The lens housing of an inspection camera swings in a fork on two stub axles. Eight wires have to pass through the lower one, in a slip ring. Distances count outward along the pan axis from its crossing with the camera axis.

- Lens housing: aluminium, sealed, face at 14.6 mm, with a 6.97 mm bore through its 3 mm wall.
- Fork: 7.2 mm hole, with an O-ring 7 × 1 between 15.6 and 16.85 mm.
- Bearing: 7 × 11 × 3, from 17.4 to 20.4 mm, its inner ring about 8.3 mm across.
- Slip ring: 5.5 mm case, from 11.6 to 21.2 mm, bonded in.
- The housing is already in the fork, so the part goes in from outside.
- Side load: 68 N at the housing's face, when the motor drives against the pan stop.

Since it goes in from outside, through bearing, seal and fork, nothing on it may be wider than 7 mm except the outer end. So it is a plain tube with a head of 8.2 mm, which rests on the bearing's inner ring and stays clear of the outer one.

The tube slides through the bearing at 6.995 mm and presses 3 mm deep into the housing, with 0.025 mm of interference. Water reaches this joint too, so the housing's bore is wetted with sealant first. The bore is reamed to 5.53 mm for the slip ring, so the wall is 0.73 mm.

For the side load that is enough. The bearing's middle is 4.3 mm from the housing's face, so 68 N bends the tube with 290 N mm, about 14 MPa.

The press fit asks far more. It squeezes the tube with about 80 MPa, which makes a hoop stress of about 440 MPa at the tube's bore. Annealed 304 yields at about 205 MPa, so the bar has to be strain-hardened. The bore then closes by about 0.013 mm, to 5.517 mm, and the slip ring still goes in.

I turn it from strain-hardened 304 bar with a yield strength of at least 600 MPa. The same smooth surface serves seal, bearing and press fit, and stainless doesn't rust where water reaches the O-ring. A chamfer on the inner end keeps that ring from being cut.

The model, in build123d:

```python
"""Hollow trunnion."""

from build123d import *

FIT_H5 = -0.005
FORK_ISLAND = 20.4
TRUNNION = 7
PAN_RING = (5.5, 11.6, 21.2)
HOLLOW_TRUNNION = [(5.53, PAN_RING[1]), (TRUNNION + FIT_H5, PAN_RING[1], 0.3), (TRUNNION + FIT_H5, FORK_ISLAND), (8.2, FORK_ISLAND), (8.2, PAN_RING[2]), (5.53, PAN_RING[2], 0.3)]


def turned(profile, plane=Plane.XZ):
    """The half section of a turned profile, to revolve about z (about x if drawn on Plane.YX)."""
    with BuildSketch(plane) as sketch:
        Polygon(*[(p[0] / 2, p[1]) for p in profile], align=None)
        for d, z, size, *radius in (p for p in profile if len(p) > 2):
            (fillet if radius else chamfer)(sketch.vertices().sort_by_distance((d / 2, z, 0))[0], size)
    return sketch.sketch


profile = HOLLOW_TRUNNION

with BuildPart() as piece:
    revolve(turned(profile), Axis.Z)

result = piece.part
```
